- Four of these run lengthwise through the laminated stator of a servo motor, which has no casing. They keep the sheets pressed together, also when both end housings are off.
- The stack measures 186 mm over its two steel end plates. Its holes are 10.1, and open at 90° to 12.5 at the outer faces.
- An M6 bolt from each housing enters each end: 17.9 mm deep at the front, 19.4 at the rear, tightened to about 9 kN.
- Nothing may stand out beyond the end plates, since the housings seat there.
- 1,600 a year.

The bar is a tie and a nut at once. I take 10 mm bright bar in S235: it slides through the 10.1 holes as bought and welds without care. It is faced to 186, flush with the plates. A 0.8 chamfer at each end and the plate's countersink form the groove for the weld, made while the stack is under the press.

Each end is tapped M6, 22 deep, which takes the longer bolt's 19.4 with some to spare. The middle stays solid. At the thread the bar's section is π/4 x (10² - 6²) = 50 mm2, so 9 kN gives 180 MPa, under the 235 of the steel.

A tap is run through the threads after welding, to clear them of scale and spatter.

The model, in FreeCAD:

```python
"""Bolt bar."""

import FreeCAD as App
import Part
from FreeCAD import Vector

STACK_FRONT = -39
STACK_REAR = -225
PITCH = {2.5: 0.45, 3: 0.5, 4: 0.7, 5: 0.8, 6: 1, 8: 1.25, 12: 1.75}
TAP_DRILL = {2.5: 2.05, 3: 2.5, 4: 3.3, 5: 4.2, 6: 5, 8: 6.8, 12: 10.2}
RUN_OUT = 3  # pitches of drilled hole under a blind thread
BAR_D = 10
BAR_L = STACK_FRONT - STACK_REAR
BAR_THREAD = 22
BAR_CHAMFER = 0.8


def drill_depth(d, thread):
    return thread + RUN_OUT * PITCH[d]


def tapped(d, thread):
    """A blind tapped hole into -z: the thread at its major diameter, then the tap drill with its point."""
    core, deep = TAP_DRILL[d], drill_depth(d, thread)
    hole = Part.makeCylinder(d / 2, thread, Vector(0, 0, -thread))
    drill = Part.makeCylinder(core / 2, deep - thread, Vector(0, 0, -deep))
    point = Part.makeCone(0, core / 2, 0.3 * core, Vector(0, 0, -deep - 0.3 * core))
    return hole.multiFuse([drill, point]).removeSplitter()


def plain_bar():
    """The chamfers take the weld."""
    bar = Part.makeCylinder(BAR_D / 2, BAR_L)
    return bar.makeChamfer(BAR_CHAMFER, [e for e in bar.Edges if isinstance(e.Curve, Part.Circle)])


hole = tapped(6, BAR_THREAD)
bar = plain_bar()
bar = bar.cut(hole.rotated(Vector(0, 0, 0), Vector(1, 0, 0), 180))
bar = bar.cut(hole.translated(Vector(0, 0, BAR_L)))

result = bar
Part.show(result)
```
